- Returns a latch lever that a finger presses; the lever sits in a shallow steel channel.
- Datum: the centre of a 5.1 mm boss on the lever, with x forwards and y towards the lever's seat.
- Lever pivot: 10.3 mm behind the boss, y +4.2.
- Seat on the lever: a face at x 34, y +2.5, to be pushed towards +y.
- Channel: its corner offers a bearing at x 34, y -6.7.
- Depth free between the web and the lever's floor: 2.1 mm.
- Motion: the lever turns 7.2° towards the channel's leg.
- Finger force, 51 mm from the pivot: a light hold at rest, 15 N at most when pressed.
- It must stay on its boss without a fastener.
- Dry room; 60,000 a year.

Only 2.1 mm of depth is free, but there is length, so a flat hairpin fits better than a coil. I bend it from 1.6 mm wire of 301 stainless spring steel, which needs no plating.

The loop has a centre-line radius of 3.5 mm. Its inside is then 5.4 mm across and shuts in round the 5.1 mm boss, which holds the spring in place. The inside radius of 2.7 mm is 1.7 times the wire, which bends without trouble. Both legs are 34 mm long, to reach from the boss to the seat and to the channel's corner.

Fitted, the legs stand 1 degree apart. Free, they open 3 degrees more, and that preload keeps the lever from rattling. I estimate 2.5 N at the finger at rest and 9.5 N when pressed, with about 1250 MPa in the wire. That is high, so force and fatigue are to be tested.

The part in CadQuery (millimetres):

```python
"""Latch spring, drawn as fitted. It is bent with its legs 4 degrees apart, its free shape.

The origin is the wire's centre at the end of the leg that bears on the channel.
x runs back to the loop, against the brief's x, and y towards the other leg.
The boss's centre is at x 34, y 3.5. Fitted, the first leg leaves the channel's
corner at 4 degrees.
"""

import math

import cadquery as cq

LATCH_SPRING = (1.6, 34, 3.5, 1, 3)


def hairpin_line(leg, radius, spread):
    """Two flats joined by a bend, starting along +x."""
    a = math.radians(spread)
    bend_end = (leg + radius * math.sin(a), radius + radius * math.cos(a))
    tip = (bend_end[0] - leg * math.cos(a), bend_end[1] + leg * math.sin(a))
    return (
        cq.Workplane("XY")
        .moveTo(0, 0)
        .lineTo(leg, 0)
        .tangentArcPoint(bend_end, relative=False)
        .lineTo(*tip)
    )


wire, leg, radius, spread, free = LATCH_SPRING

result = (
    cq.Workplane("YZ")
    .circle(wire / 2)
    .sweep(hairpin_line(leg, radius, spread))
)
```
